A stick-slip motor turns a coated steel screw, thread 1/4-100, in a vacuum positioner: this part grips it on opposite sides while a piezo stack, 3 x 3 x 9 mm with 8 µm of stroke, shifts one grip 4 µm or more along the tangent, 1,000 times a second on average and 2,000 at most. Measured from the screw's axis, a clip presses the grips together with 50 N at x 0, y ±4.7 mm, its back at x −4, and two rubber pads, 2 mm thick and 3.5 mm long, centred at x 18.25, sit squeezed 15% against housing walls at y ±6.5 and take the 42 N mm reaction. The housing ends at x 23 and is 8.9 mm high inside; the stack needs 135 N of preload through a 1 mm steel shoe, 3.5 mm wide, and may reach 90 °C, and 600 parts are needed a year.

Piezo ceramic cracks in tension, so two thin bows beside the stack keep it pressed: 135 N / 9 mm² = 15 MPa when hot, set by an M2.5 screw in the tail. Straight strips 0.5 x 7 mm would resist the stroke with 2 x 3.5 x 110,000 / 10.3 = 75,000 N/mm. Bowed out by 1.3 mm, they bend and give way far more easily. Their roots, rounded to 0.3 mm, may see up to 530 MPa, an estimate still to be tested, so the phosphor bronze is hard-drawn.

The 135 N must hold hot too. It stretches the bows by about 17 µm, but bronze grows more than the ceramic: if the frame gets as hot as the stack, 70 K above room temperature, its window grows by 10.3 x 0.018 x 70 = 13 µm, of which the steel shoe and screw end make up less than 2, and of 135 N set cold under 50 N may be left. The screw is therefore set cold to 28 µm, about 220 N or 25 MPa on the stack, which leaves 28 - 11 = 17 µm and so 135 N hot. The roots see about 310 MPa at 21 µm of stretch, so with the stack's full 8 µm of stroke they may see up to 310 x 36 / 21 = 530 MPa, more than the 470 MPa or so at which hard-drawn bar yields, and the stroke's own share is up to 120 MPa. A trial frame must stand this before the rest are made.

The stack pushes the upper jaw. The lower one hangs on a leaf 1.2 mm thick and 12.3 mm long, stiff along the tangent but soft enough for the clip to close it on the thread. Shallow grooves locate the clip. The 9.6 mm wide tail leaves 1.7 mm for each 2 mm pad, which is the 15% squeeze.

Bronze runs on the steel screw without seizing, and brass would give off zinc. The block is milled and tapped while solid, as free jaws would spread under the tap, then slit by wire erosion.

The part in FreeCAD (millimetres):

```python
"""Jaw frame."""

import FreeCAD as App
import Part
from FreeCAD import Vector

PITCH = {1.6: 0.35, 2: 0.4, 2.5: 0.45, 3: 0.5, 4: 0.7, 6: 1}  # ISO metric coarse
RUN_OUT = 1.6  # pitches of plain hole under a blind thread
EDGE = 0.4
SCREW_D = 6.35
JAW_T = 7
JAW_Y = 4.8
JAW_NOSE = -2
JAW_MOUTH = 2.2
HEEL_X, TAIL_X, LEAF_T, BOW_T, BOW_RISE, ROOT_R = 4, 20, 1.2, 0.5, 1.3, 0.3
STACK_X = 6
STACK_L = 9
WINDOW_W = 3.6
SHOE_T = 1
SHOE_ROOM = 0.3
STACK_Y, WINDOW_L = JAW_Y - BOW_T - WINDOW_W / 2, STACK_L + SHOE_T + SHOE_ROOM
CLIP_T = 0.5
CLIP_R = 2
CLIP_SEAT = 4.7

# The stack's screw is set cold, until the upper jaw has moved 0.028 mm: heat takes back 0.011
JAW_TAPS = [((TAIL_X, STACK_Y, JAW_T / 2), (1, 0, 0), 2.5, TAIL_X - STACK_X - STACK_L)]


def tapped(shape, holes):
    for mouth, way, size, depth in holes:
        inward = Vector(*way) * -1
        shape = shape.cut(Part.makeCylinder(size / 2, depth, Vector(*mouth), inward))
        shape = shape.cut(Part.makeCylinder((size - PITCH[size]) / 2, depth + RUN_OUT * PITCH[size],
                                            Vector(*mouth), inward))
    return shape


def bowed(width):
    """A hexagon round the stack, that wide at its ends."""
    side = [(-WINDOW_L / 2, -width / 2), (0, -width / 2 - BOW_RISE), (WINDOW_L / 2, -width / 2)]
    return [(STACK_X + WINDOW_L / 2 + s * x, STACK_Y + s * y) for s in (1, -1) for x, y in side]


def prism(points):
    corners = [Vector(x, y, 0) for x, y in points]
    return Part.Face(Part.makePolygon(corners + corners[:1])).extrude(Vector(0, 0, JAW_T))


def upright_edges(shape):
    return [e for e in shape.Edges if abs(e.CenterOfMass.z - JAW_T / 2) < 1e-4]


def jaw_blank():
    """Two like bows preload the stack along its axis, and stretch as it pushes the upper jaw; the lower jaw's leaf lets the clamp spring close it."""
    tail, leaf = STACK_X + WINDOW_L, -JAW_MOUTH - LEAF_T
    bows = bowed(WINDOW_W + 2 * BOW_T)
    blank = prism([(JAW_NOSE, -JAW_MOUTH), (JAW_NOSE, -JAW_Y), (HEEL_X, -JAW_Y), (HEEL_X, leaf), (tail, leaf),
                   (tail, -JAW_Y), (TAIL_X, -JAW_Y), (TAIL_X, JAW_Y), *bows[3:], (JAW_NOSE, JAW_Y),
                   (JAW_NOSE, JAW_MOUTH), (HEEL_X, JAW_MOUTH), (HEEL_X, bows[0][1]), *bows[:3], (tail, -JAW_MOUTH)])
    blank = blank.cut(prism(bowed(WINDOW_W)))
    blank = blank.makeFillet(ROOT_R, [e for e in upright_edges(blank)
                                      if HEEL_X - ROOT_R < e.CenterOfMass.x < tail + ROOT_R
                                      and e.CenterOfMass.y > -JAW_Y + ROOT_R])
    blank = blank.makeChamfer(EDGE, [e for e in upright_edges(blank)
                                     if e.CenterOfMass.x < JAW_NOSE + EDGE
                                     and abs(e.CenterOfMass.y) > JAW_Y - EDGE])  # leads the clamp spring on
    for side in (-1, 1):
        groove_y = side * (CLIP_SEAT + CLIP_R + CLIP_T)
        blank = blank.cut(Part.makeCylinder(CLIP_R + CLIP_T, JAW_T, Vector(0, groove_y, 0)))  # grooves for the clamp spring
    return blank


frame = jaw_blank().cut(Part.makeCylinder(SCREW_D / 2, JAW_T))
frame = tapped(frame, JAW_TAPS)

result = frame
Part.show(result)
```
